On top of a benchtop spin coater's cabinet, a square housing surrounds the bowl and carries the deck on which a loose lid lies. Datum: spindle axis, underside of the housing.

- Cabinet roof: 1 mm below, with spacers 10 mm across and M4 threads at (±95, ±85) and a gasket between. The screws have bonded seals, 8.6 mm across, under their heads, and earth the housing to the cabinet.
- Bowl: 210 mm outside where it passes the floor. A pan below, 214 mm inside, catches leaks.
- Deck: 226.2 mm square, top at z 76, with M4 threads in its front and rear edges at x ±75.5, z 69. Its screws have plain washers, 9 mm across, under their heads, and earth the deck to the housing.
- Four angles that guide the lid sit on the outside corners of a 230 mm square, from z 57 to 81. Their inside bend radius is 1.5 mm.
- A switch cable leaves by an M12 gland at (−78, −97).
- A hand rests on the lid with 50 N, at worst all over the front or rear screws.
- Photoresist, isopropanol or water that gets in may leave only into the pan.
- Yearly need: 120.

What gets in here must run to one place, so the housing is a tray: floor and four walls folded from one sheet, with seams only at the corners, where sealant closes them. It is 1.5 mm DC01 steel, laser-cut and folded, and powder-coated once the corner angles are welded on, except for a spot under each floor screw's seal and each deck screw's washer, which stays bare for the earth.

The floor's opening is 212 mm across. It clears the bowl by about 1 mm all round and lies inside the pan's 214 mm, so leaks drop into the pan.

Inside, the walls are 227 mm apart, which leaves the deck 0.4 mm a side for powder and folding errors. They end level with the deck's top at 76 mm. If two deck screws take the whole hand, each bears on the wall with 25 / (4 × 1.5) = 4 MPa.

The walls stop 1.65 mm short of the outside corners. The notch this leaves makes room for the angles' 1.5 mm inside bends, so their legs lie flat on the walls.

The model, in FreeCAD:

```python
"""Housing. A folded tray, whose walls meet corner to corner. It is sealed: what passes the deck's edge leaves by its opening, into the drip pan. Here z counts from the bench, so the housing's underside is at 193."""

from math import cos, radians, sin, tan

import FreeCAD as App
import Part
from FreeCAD import Vector

UP = Vector(0, 0, 1)
DOWN = Vector(0, 0, -1)
RIGHT = Vector(1, 0, 0)
BOTH = (-1, 1)
CLEAR = {3: 3.4, 4: 4.5, 5: 5.5}
WIDTH = 230
HALF = WIDTH / 2
CABINET_H = 178
FOOT_H = 15
SHEET = 1.5  # every inside bend radius is one thickness
SEAM = 0.3
TOP_Z = FOOT_H + CABINET_H
HOUSING_H = 76
HOUSING_SCREW_X, HOUSING_SCREW_Y, BOWL_OPENING = 95, 85, 212
TRAY_Z = TOP_Z + SHEET
DECK_Z = TOP_Z + HOUSING_H
DECK_SCREW_X, DECK_SCREW_DROP = 75.5, 7
GLAND_AT = (-78, -97)
GLAND_HOLE = 12.3

# each place is a point on the sheet's face and the direction into the sheet
GLAND = (Vector(*GLAND_AT, TRAY_Z), DOWN)
HOUSING_SEATS = [(Vector(i * HOUSING_SCREW_X, j * HOUSING_SCREW_Y, TRAY_Z), DOWN) for i in BOTH for j in BOTH]
DECK_SEATS = [(Vector(i * DECK_SCREW_X, j * HALF, DECK_Z - DECK_SCREW_DROP), Vector(0, -j, 0)) for j in BOTH for i in BOTH]


def holes(places, d, depth):
    return [Part.makeCylinder(d / 2, depth, point, into) for point, into in places]


def flange(corner, way, inward, width, leg, t=SHEET, angle=90):
    """A bend and its leg. corner: the middle of the sharp outside edge; way: how the sheet runs up to it; leg: outside length."""
    setback = 2 * t * tan(radians(angle / 2))
    along = way.cross(inward)
    centre = corner - way * setback + inward * (2 * t) - along * (width / 2)
    run = (way * cos(radians(angle)) + inward * sin(radians(angle))) * (leg - setback)

    def arc_points(radius):
        turns = [radians(a) for a in (0, angle / 2, angle)]
        return [centre + way * (radius * sin(a)) - inward * (radius * cos(a)) for a in turns]

    outer = arc_points(2 * t)
    inner = arc_points(t)
    edges = [
        Part.Arc(outer[0], outer[1], outer[2]).toShape(),
        Part.LineSegment(outer[2], outer[2] + run).toShape(),
        Part.LineSegment(outer[2] + run, inner[2] + run).toShape(),
        Part.LineSegment(inner[2] + run, inner[2]).toShape(),
        Part.Arc(inner[2], inner[1], inner[0]).toShape(),
        Part.LineSegment(inner[0], outer[0]).toShape(),
    ]
    return Part.Face(Part.Wire(edges)).extrude(along * width)


flat, relief = WIDTH - 4 * SHEET, 2 * SHEET + 0.5
housing = Part.makeBox(flat, flat, SHEET, Vector(-flat / 2, -flat / 2, TOP_Z))

# one side, then the same side turned to all four edges
wall_width = WIDTH - 2 * SHEET - SEAM
wall = Part.makeBox(SHEET, wall_width, HOUSING_H - relief, Vector(HALF - SHEET, -wall_width / 2, TOP_Z + relief))
side = flange(Vector(HALF, 0, TOP_Z), RIGHT, UP, flat, HOUSING_H).fuse(wall).removeSplitter()
sides = [side.rotated(Vector(0, 0, 0), UP, turn) for turn in (0, 90, 180, 270)]
housing = housing.multiFuse(sides).removeSplitter()

housing = housing.cut(
    holes(DECK_SEATS + HOUSING_SEATS, CLEAR[4], SHEET)
    + holes([(Vector(0, 0, TRAY_Z), DOWN)], BOWL_OPENING, SHEET)
    + holes([GLAND], GLAND_HOLE, SHEET)
)

result = housing
Part.show(result)
```
